- Fixed ring gear and outer case of a gearmotor's last stage. Datum: its joint with the flange, plus toward the motor; the next case section starts at 19.5.
- Teeth: 48 internal, module 0.5, shift −0.17, for four steel planets at 9.1–19.1. A 22.6 mm carrier turns at 5–9.
- Flange: 26 mm pilot, 4 long; notches 6.9 wide, 2.1 deep, top and bottom, outside radius 17.
- Next section: tabs 6.6 wide, 2 long, top and bottom, radius 17.2 to 19.8; four knobs, 2.2 diameter and 2 long, on the diagonals at radius 16.
- Two M3 tie screws pass at the sides, on a 33 mm circle.
- Load: 50 N a planet, 75 N peak; 4.5 N·m to the flange.
- Room: 44 mm diameter, between the flange's four bosses, which reach to 5. Greased, warm.
- 40,000 a year.

This piece is gear and housing at once, so moulding it saves a cut ring and a separate case. Root stress is about 50 / (10 × 0.5 × 0.45) = 22 MPa, and 33 MPa at peak, which points to glass-filled nylon; hot running still has to be tested.

The teeth are straight and 10.9 mm long. Without draft, I hold one core to 8 mm of teeth, so two interlocking cores share them. They run out at the rear end, where chamfered tips let the planets in. In front, a plain mouth fits the pilot and clears the carrier.

Solid, the wall would be over 7 mm thick and would sink. Pockets from both ends leave 2.2 mm behind the tooth roots, with ribs and a 2 mm web between. The next section's knobs locate in these pockets. Solid lugs remain round the tie screws. Two tabs carry the torque: 121 N each at 4.5 N·m.

CAD program (build123d, mm):

```python
"""Front ring. z = 0 is its joint with the flange; HUB_END and the sizes that end in _AT count from the flange's mounting face, 16 mm before it."""

import math
from build123d import *

FLOAT = 0.1  # end play on each side of a planet or thrust washer
LEAD = 0.3
MOULD_DRAFT = 0.5
PIN_DRAFT = 0.6
BORE_DRAFT = 1
CASE_D, HUB_END = 40, 16
PILOT_D = 26
PILOT_L = 4
PILOT_PLAY = 0.1
TIES = 2
TIE_CIRCLE = 33
TIE_HOLE = 3.2
TAB_W, TAB_L, TAB_IN, TAB_PLAY = 6.6, 2, 17.2, 0.1
MODULE, PRESSURE_ANGLE, THINNING = 0.5, 20, 0.04
RING_TEETH = 48
RING_SHIFT = -0.17
RING_TIP_D, RING_ROOT_D, RING_ROOT_ROUND, RING_LEAD = 23.1, 25.1, 0.13, 0.4
ROOT_RISE = 0.1
FACE = {1: 6, 2: 8, 3: 10}
CARRIER_T = 4
CARRIER_HUB_L = 1
WASHER_T = 0.5
CARRIER_AT, PLANET_AT, WASHER_AT = {3: HUB_END + PILOT_L + CARRIER_HUB_L}, {}, {}
for stage in (3, 2, 1):
    PLANET_AT[stage] = CARRIER_AT[stage] + CARRIER_T + FLOAT
    WASHER_AT[stage] = PLANET_AT[stage] + FACE[stage] + FLOAT
    CARRIER_AT[stage - 1] = WASHER_AT[stage] + WASHER_T + FLOAT
REAR_RING_AT = 35.5
FRONT_RING_L = REAR_RING_AT - HUB_END
CORING_IN, CORING_OUT, CORING_WEB, TIE_LUG_W = 14.8, 17.15, 2, 7  # pockets from both ends keep the walls even
FRONT_CORING = dict(count=16, rib=1.6, turn=180 / 16)
BAND_OVER = 0.5  # the teeth start this far before the planets
ABOVE = (Align.CENTER, Align.CENTER, Align.MIN)


def slope(degrees):
    return math.tan(math.radians(degrees))


def polar(radius, degrees):
    return radius * math.cos(math.radians(degrees)), radius * math.sin(math.radians(degrees))


def level(z):
    return Plane.XY.offset(z)


def half_section(*corners):
    """A section to revolve about z, from corners (radius, z) or (radius, z, fillet)."""
    with BuildSketch(Plane.XZ) as section:
        with BuildLine():
            Polyline(*[corner[:2] for corner in corners], close=True)
        make_face()
        for r, z, radius in (corner for corner in corners if len(corner) == 3):
            fillet(section.vertices().sort_by_distance((r, z))[0], radius)
    return section.sketch


def drafted(sketch, depth, degrees, radius=0):
    """The sketch drawn along z by depth, its walls leaning in by the draft and its far end rounded by radius."""
    start = Plane(sketch.faces()[0].center(), z_dir=(0, 0, math.copysign(1, depth)))
    bodies = []
    for face in sketch.faces():
        with BuildPart() as body:
            extrude(face, amount=abs(depth), dir=start.z_dir)
            draft([wall for wall in body.faces() if abs(wall.normal_at().Z) < 0.5], start, degrees)
            if radius:
                fillet(body.edges().group_by(Axis(start.origin, start.z_dir))[-1], radius)
        bodies.append(body.part)
    return bodies


def involute_teeth(teeth, shift, thinning, tip_d, root_d, z=0, crest=0, rise=ROOT_RISE):
    """The outline of a spur gear, with a tooth along x; the last of a tooth's height, crest, is rounded."""
    pitch_r, alpha = MODULE * teeth / 2, math.radians(PRESSURE_ANGLE)
    base_r = pitch_r * math.cos(alpha)
    thick = MODULE * (math.pi / 2 + 2 * shift * math.tan(alpha)) - thinning

    def half_angle(r):
        roll = math.acos(min(base_r / r, 1))
        return math.degrees(thick / (2 * pitch_r) + math.tan(alpha) - alpha - math.tan(roll) + roll)

    tip, root = tip_d / 2 - crest, root_d / 2
    foot = root + (rise if root < base_r else 0)
    start = max(base_r, foot)
    middle = (start + tip) / 2
    with BuildSketch(level(z)) as gear:
        with BuildLine():
            for k in range(teeth):
                centre, step = 360 * k / teeth, 360 / teeth
                for side in (-1, 1):
                    flank = lambda r: polar(r, centre + side * half_angle(r))
                    ThreePointArc(flank(start), flank(middle), flank(tip))
                    if start > foot:
                        Line(flank(foot), flank(start))
                ThreePointArc(polar(tip, centre - half_angle(tip)), polar(tip + crest, centre), flank(tip))
                ThreePointArc(flank(foot), polar(root, centre + step / 2), polar(foot, centre + step - half_angle(foot)))
        make_face()
    return gear.sketch


def ring_gaps(z):
    """The room inside a ring gear; a gap points along x."""
    return involute_teeth(RING_TEETH, RING_SHIFT, -THINNING, RING_ROOT_D, RING_TIP_D, z, RING_ROOT_ROUND)


def tabs(z, outside, play=0):
    """The two tabs that key one length of the case to the next; with play, their notches."""
    with BuildSketch(level(z)) as pair:
        Circle(outside / 2)
        Circle(TAB_IN - play, mode=Mode.SUBTRACT)
        Rectangle(TAB_W + 2 * play, 2 * outside, mode=Mode.INTERSECT)
    return pair.sketch


def make_cored_hole(d, length):
    """Two core pins that meet half way."""
    r, wide = d / 2, d / 2 + length / 2 * slope(PIN_DRAFT)
    with BuildPart() as hole:
        revolve(half_section((0, 0), (wide, 0), (r, length / 2), (wide, length), (0, length)), Axis.Z)
    return hole.part


WAIST_D = CASE_D - 2 * FRONT_RING_L * slope(MOULD_DRAFT)  # where the two rings meet
FRONT_BAND = PLANET_AT[3] - BAND_OVER - HUB_END


def ring_mouth(z, floor):
    """The plain bore from a ring's end face at z to its teeth."""
    r = (PILOT_D + PILOT_PLAY) / 2
    return half_section((0, z), (r + LEAD, z), (r, z + math.copysign(LEAD, floor - z)), (r - abs(floor - z) * slope(BORE_DRAFT), floor), (0, floor))


def make_tooth_band(entry, end):
    """The room in a band of straight ring teeth; the planets come in at entry, over chamfered tips."""
    tip, way = RING_TIP_D / 2, math.copysign(1, end - entry)
    with BuildPart() as band:
        extrude(ring_gaps(entry), amount=abs(end - entry), dir=(0, 0, way))
        revolve(half_section((tip - RING_LEAD, entry), (tip + RING_LEAD, entry), (tip - RING_LEAD, entry + 2 * RING_LEAD * way)), Axis.Z)
    return band.part


def wall_pockets(length, count, rib, turn):
    """Ribbed pockets in a ring's wall, from both ends to a web; the lugs round the tie screws stay solid."""
    bodies = []
    for z, way in ((0, 1), (length, -1)):
        with BuildSketch(level(z)) as pockets:
            Circle(CORING_OUT)
            Circle(CORING_IN, mode=Mode.SUBTRACT)
            with PolarLocations(0, count, turn):
                Rectangle(CASE_D, rib, align=(Align.MIN, Align.CENTER), mode=Mode.SUBTRACT)
            Rectangle(CASE_D, TIE_LUG_W, mode=Mode.SUBTRACT)
            fillet(pockets.vertices(), 0.6)
        bodies += drafted(pockets.sketch, way * (length - CORING_WEB) / 2, PIN_DRAFT)
    return bodies


coring = wall_pockets(FRONT_RING_L, **FRONT_CORING)
with BuildPart() as ring:
    Cone(CASE_D / 2, WAIST_D / 2, FRONT_RING_L, align=ABOVE)
    extrude(tabs(0, CASE_D), amount=-TAB_L)
    extrude(tabs(FRONT_RING_L, CASE_D + 1, TAB_PLAY), amount=-TAB_L - TAB_PLAY, mode=Mode.SUBTRACT)
    revolve(ring_mouth(0, FRONT_BAND), Axis.Z, mode=Mode.SUBTRACT)
    with PolarLocations(TIE_CIRCLE / 2, TIES):
        add(make_cored_hole(TIE_HOLE, FRONT_RING_L), mode=Mode.SUBTRACT)
    add(coring, mode=Mode.SUBTRACT)
    add(make_tooth_band(FRONT_RING_L, FRONT_BAND), mode=Mode.SUBTRACT)

result = ring.part
```
